The hub of our octocopter is two flat discs, each 3 mm thick, whose inner faces must stay 100 mm apart. Between the arm brackets they need spacers. Eight stand at 420 mm from the hub's centre, 12 mm in from the rim. Four more stand at 78 mm by 72 mm from the centre. Both discs have a 3.4 mm hole at each place. Some accessory plates on the lower disc are notched round a spacer, and the notch is 8.5 mm wide. Take the worst load as one battery well at 2 g on a single spacer: 103 N, push or pull. The upper disc comes off for service. We need 360 a year.

The spacer has to set 100 mm and hold both discs against a small push or pull, inside an 8.5 mm notch. I turn it from 6061 bar, 6.5 mm across, which leaves 1 mm of room all round in the notch. Facing both ends on the lathe sets the length and keeps them square.

Each end has an M3 thread 10 mm deep, so the upper disc can come off while the posts stay on the lower one. The post is round and gives a spanner no hold, so undoing the upper screw could turn it and loosen the lower screw instead. The lower screw therefore goes in with medium-strength threadlocker, and the upper one with low-strength. An M3 x 10 screw through a 3 mm disc enters 7 mm. The wall round the thread is (6.5 − 3)/2 = 1.75 mm.

Buckling is no concern: π² × 69 000 × 87.6/100² gives about 6 kN, against 103 N. The post is plain and the same at both ends, so it can't go in the wrong way up.

The model, in CadQuery:

```python
"""Hub post."""

import cadquery as cq

HUB_GAP = 100
PITCH = {2.5: 0.45, 3: 0.5, 4: 0.7, 5: 0.8}  # ISO metric coarse
POST_D = 6.5
POST_THREAD = 10


def tapped(body, face, d, depth):
    """A blind thread in the middle of a face, with the tap drill's run-on of three pitches."""
    body = body.faces(face).workplane(origin=(0, 0, 0)).hole(d, depth)
    return body.faces(face).workplane(origin=(0, 0, 0)).hole(d - PITCH[d], depth + 3 * PITCH[d])


length = HUB_GAP

post = cq.Workplane("XY").circle(POST_D / 2).extrude(length)
for end in (">Z", "<Z"):
    post = tapped(post, end, 3, POST_THREAD)

result = post
```
